This piece links axes 4 and 5 of a 210 kg robot's wrist; 1,000 a year, painted. Zero is where the axes cross.

- 295 mm back on axis 4: reducer face, 170 across, pilot 80 × 3, sixteen M10 threads on 146.
- 64 mm to one side on axis 5: second reducer, pilot 86 × 3, fourteen M10 screws on 108.
- 55 mm to the other side: bearing carrier, pilot 56, four M5 screws on 67.
- Along axis 4: a hollow shaft in two bearings, 47 outside, at 66 to 75 and 282 to 291 mm. Mitre gears 82 across mesh at zero, in oil.
- A swinging frame passes 67 and 58 mm to the sides, and 76 mm from axis 5.
- Two stop blocks, 64 × 34 mm, 36 high, stand back to back 116 mm behind axis 5, 45 mm toward the second reducer. Their seats lie 28 mm either side of axis 4, leaning 5° toward axis 5. Two M6 screws, 40 mm apart along its length, hold each block. Each pushes with 88 kN.

A hollow, branching shape with gears inside is a casting, and sand suits the volume. Ductile iron bears the stop blocks' blow.

The head is a drum 134 mm across and 119 long, which keeps 3 mm from the frame's sides and 9 from its bridge. The neck grows from 104 to 122 mm and ends in a flange 170 × 18 mm with sixteen clearance holes.

The blocks stand on a rib and are let into the neck, because their seats lie partly inside its outline. The core narrows there, to leave about 8 mm of wall. One block gives 88 kN × 118 mm = 10.4 kN m. Behind it, where the neck is 113 mm across over an 84 mm core, that means 106 MPa. Beside the head I estimate 130 MPa, still to be tested.

One core forms the whole room. Flange, pilot and both 47 mm bearing seats are turned in one chucking, so the shaft runs true to axis 4.

CAD program (CadQuery, mm):

```python
"""Wrist body."""

import math
import cadquery as cq

ARM_LENGTH = 1220
A5_LIMIT = 125
A5_OVERRUN = 1
DRAFT = 1.5
SLOPE = math.tan(math.radians(DRAFT))
LEAD_IN = 0.5
PITCH = {5: 0.8, 6: 1, 10: 1.5}
CLEARANCE = {10: 11}


def polar(r, angle):
    return r * math.cos(math.radians(angle)), r * math.sin(math.radians(angle))


def ring(d, count, start=0):
    return [polar(d / 2, start + 360 * k / count) for k in range(count)]


def outline(face, corners):
    """A closed wire through (x, y) or (x, y, corner radius). The first corner is sharp."""
    points = [cq.Vector(*c[:2]) for c in corners]
    wire = face.moveTo(*corners[0][:2])
    for k in range(1, len(corners)):
        p = points[k]
        if len(corners[k]) > 2:
            back, on = (points[k - 1] - p).normalized(), (points[(k + 1) % len(points)] - p).normalized()
            leg = corners[k][2] / math.tan(back.getAngle(on) / 2)
            start, end = p + back * leg, p + on * leg
            wire = wire.lineTo(start.x, start.y).tangentArcPoint((end.x, end.y), relative=False)
        else:
            wire = wire.lineTo(p.x, p.y)
    return wire.close()


def spin(face, profile):
    """Revolves (radius, height) corners about the face's y axis."""
    return outline(face, profile).revolve(360, (0, 0, 0), (0, 1, 0))


def seat(body, face, d, depth):
    """An H7 bore with a lead-in."""
    return body.copyWorkplane(face).pushPoints([(0, 0)]).cskHole(d, d + 2 * LEAD_IN, 90, depth)


def tapped(body, face, spots, d, depth):
    """Blind threads are drilled three pitches deeper."""
    return (
        body.copyWorkplane(face)
        .pushPoints(spots).hole(d, depth)
        .pushPoints(spots).hole(d - PITCH[d], depth + 3 * PITCH[d])
    )


# The wrist reducers' carriers: pilot diameter and height, screw spots
RV4_PILOT = (80, 3)
RV4_CARRIER_SPOTS = ring(146, 16, 180 / 16)
RV5_PILOT = (86, 3)
RV5_CARRIER_SPOTS = ring(108, 14, 180 / 14)

A5_BUFFER_LONG, A5_BUFFER_WIDE, A5_BUFFER_HEIGHT = 64, 34, 36
A5_BUFFER_SPOTS = [(12 - A5_BUFFER_LONG / 2, 0), (A5_BUFFER_LONG / 2 - 12, 0)]
A4_FACE = 925
NECK_LENGTH = ARM_LENGTH - A4_FACE
NECK_BEARINGS = (66, NECK_LENGTH - 13)
QUILL_FACE = 55
QUILL_PILOT = 56
QUILL_SPOTS = ring(67, 4, 45)
HEAD_R, HEAD_FACE, HEAD_CORE, NECK_FLANGE = 67, -64, 78, 18
NECK = [(0, 0), (52, 0), (52, 100, 200), (61, NECK_LENGTH - NECK_FLANGE), (85, NECK_LENGTH - NECK_FLANGE), (85, NECK_LENGTH), (0, NECK_LENGTH)]
NECK_ROOM = [(0, -16), (44, -16, 8), (44, 61, 20), (21.5, 61), (21.5, 80), (28, 83, 6), (31, 150, 40), (42, 185, 40), (45, 274, 12), (21.5, 280),
             (21.5, NECK_LENGTH), (0, NECK_LENGTH)]  # narrow under the A5 buffers
NECK_PILOT_DEPTH = RV4_PILOT[1] + 0.2
BRIDGE = [(-130, -176), (0, -63, 40), (130, -176), (130, 130), (-130, 130)]  # the swing frame's, between its cheeks
BRIDGE_SLOPE = math.degrees(math.atan2(BRIDGE[1][1] - BRIDGE[2][1], BRIDGE[2][0]))
A5_STOP_RADIUS, A5_STOP_Y, LEDGE_DROP = 118, -45, 8
A5_SEAT_HEIGHT = (LEDGE_DROP - BRIDGE[1][1]) * math.cos(math.radians(BRIDGE_SLOPE)) - A5_BUFFER_HEIGHT
A5_SEAT_TILT = 90 + BRIDGE_SLOPE - A5_LIMIT - A5_OVERRUN
A5_SEATS = [
    cq.Location((0, 0, 0), (0, 1, 0), side * A5_SEAT_TILT)
    * cq.Location(cq.Plane((-A5_STOP_RADIUS, A5_STOP_Y, side * A5_SEAT_HEIGHT), (1, 0, 0), (0, 0, side)))
    for side in (-1, 1)
]
RIB_SIDE, RIB_ROOT, RIB_HALF = -63, -40, 40
NECK_RIB = [(-50, RIB_SIDE), (-156, RIB_SIDE, 20), (-184, RIB_ROOT), (-50, RIB_ROOT)]
RECESS_ROOM, RECESS_FLARE = 2, 25  # each buffer is let into the neck, and has room there to bulge

# Heights of the neck's profiles run along -X
NECK_PLANE = cq.Plane((0, 0, 0), (0, 1, 0), (0, 0, 1))


def wrist_body_skin():
    lower = outline(cq.Workplane("XY"), NECK_RIB).val()
    upper = outline(
        cq.Workplane("XY", origin=(0, 0, RIB_HALF)),
        [(x, y + RIB_HALF * SLOPE, *r) for x, y, *r in NECK_RIB],
    ).val()
    rib = cq.Workplane(obj=cq.Solid.makeLoft([lower, upper], True)).mirror("XY", union=True)
    above = cq.Workplane("XY").box(200, 100, RIB_HALF, centered=(True, True, False))
    for place in A5_SEATS:
        rib = rib.cut(cq.Workplane(obj=above.val().moved(place)))

    floor = (
        cq.Sketch()
        .rect(A5_BUFFER_LONG + 2 * RECESS_ROOM, A5_BUFFER_WIDE + 2 * RECESS_ROOM)
        .vertices()
        .fillet(5 + RECESS_ROOM)
        .reset()
    )
    recess = (
        cq.Workplane("XY")
        .placeSketch(floor)
        .extrude(A5_BUFFER_HEIGHT, taper=-RECESS_FLARE)
        .faces("<Z")
        .edges()
        .fillet(3)
    )

    skin = spin(cq.Workplane(NECK_PLANE), NECK)
    for place in A5_SEATS:
        skin = skin.cut(cq.Workplane(obj=recess.val().moved(place)))
    head = cq.Workplane("XZ", origin=(0, QUILL_FACE, 0)).circle(HEAD_R).extrude(QUILL_FACE - HEAD_FACE)
    return skin.union(rib).union(head)


def wrist_body_room():
    neck = spin(cq.Workplane(NECK_PLANE), NECK_ROOM)
    head = spin(cq.Workplane("XY"), [(0, HEAD_FACE), (HEAD_CORE / 2, HEAD_FACE), (HEAD_CORE / 2, 30, 8), (0, 30)])
    return neck.union(head)


def make_wrist_body():
    body = wrist_body_skin().cut(wrist_body_room())

    # Neck: pilot, bearing seat and screw holes
    wrist_back = cq.Workplane("ZY", origin=(-NECK_LENGTH, 0, 0))
    body = (
        body.copyWorkplane(wrist_back)
        .pushPoints([(0, 0)])
        .hole(RV4_PILOT[0], NECK_PILOT_DEPTH)
        .faces("<X")
        .edges(cq.selectors.RadiusNthSelector(0))
        .chamfer(LEAD_IN)
    )
    pilot_floor = cq.Workplane("ZY", origin=(NECK_PILOT_DEPTH - NECK_LENGTH, 0, 0))
    body = seat(body, pilot_floor, 47, NECK_LENGTH - NECK_PILOT_DEPTH - NECK_BEARINGS[0])
    body = body.copyWorkplane(wrist_back).pushPoints(RV4_CARRIER_SPOTS).hole(CLEARANCE[10], NECK_FLANGE)

    # Head: reducer on one side, quill on the other
    head_face = cq.Workplane("XZ", origin=(0, HEAD_FACE, 0))
    body = seat(body, head_face, RV5_PILOT[0], 52)
    body = tapped(body, head_face, RV5_CARRIER_SPOTS, 10, 15.5)
    quill_face = cq.Workplane("ZX", origin=(0, QUILL_FACE, 0))
    body = seat(body, quill_face, QUILL_PILOT, 30)
    body = tapped(body, quill_face, QUILL_SPOTS, 5, 11)

    # A5 buffers
    for place in A5_SEATS:
        body = tapped(body, cq.Workplane(cq.Plane(place)), A5_BUFFER_SPOTS, 6, 13)
    return body


result = make_wrist_body()
```
